A sliding door is moved by toothed belts, and each belt runs round an idler that must be shifted to tighten it. This part holds the idler to a steel wall. 16,000 a year.

Datum: the idler's axis at mid-adjustment, on the wall's face; x is the way that tightens, mm.
- The idler turns on an M5 axle that this part carries. Its flanges are 29 across and begin 2 mm off the wall.
- The belt's middle runs 6.5 mm off the wall and pulls with up to 60 N.
- The wall has two M4 nuts at (4, ±21).
- Adjustment: 3 mm each way.
- A technician must set it from the idler's side, with the belt in place.

With the idler's flange only 2 mm off the wall, whatever lies between them must be thinner than that. A flat plate of 1.5 mm S235 leaves 0.5 mm. It is laser cut, 22 x 54, and zinc plated.

The axle is a self-clinching M5 stud in a 5 mm hole. Its head sinks flush into the sheet, so the plate still slides flat on the wall.

Two slots, 4.5 wide, give the 3 mm each way. They lie 21 mm to either side of the axle. The screw heads, 7.6 across, then start 17 mm out, beyond the flange's 14.5, and a key reaches them with idler and belt in place.

Friction holds the setting. Two M4 screws that clamp with some 1.5 kN each hold about 450 N at a friction of 0.15, against the belt's 60. The pull acts 6.5 mm off the wall, a moment of only 0.4 N m, which the screws take easily.

The model, in build123d:

```python
"""Tensioner. Carries an idler on a stud at its origin, and slides under two screws that are reached from outside."""

from build123d import *

SIDES = (-1, 1)
CLEAR = {3: 3.4, 4: 4.5, 5: 5.5, 6: 6.6}  # ISO 273 medium
TENSIONER, TENSIONER_T, TENSIONER_LEAD, TENSIONER_PITCH, TENSIONER_TRAVEL = (22, 54, 4), 1.5, 4, 42, 6

with BuildPart() as plate:
    with BuildSketch():
        with Locations((TENSIONER_LEAD / 2, 0)):
            RectangleRounded(*TENSIONER)
        with Locations(*[(TENSIONER_LEAD, e * TENSIONER_PITCH / 2) for e in SIDES]):
            SlotCenterToCenter(TENSIONER_TRAVEL, CLEAR[4], mode=Mode.SUBTRACT)
        Circle(2.5, mode=Mode.SUBTRACT)  # for an M5 self-clinching stud
    extrude(amount=TENSIONER_T)

result = plate.part
```
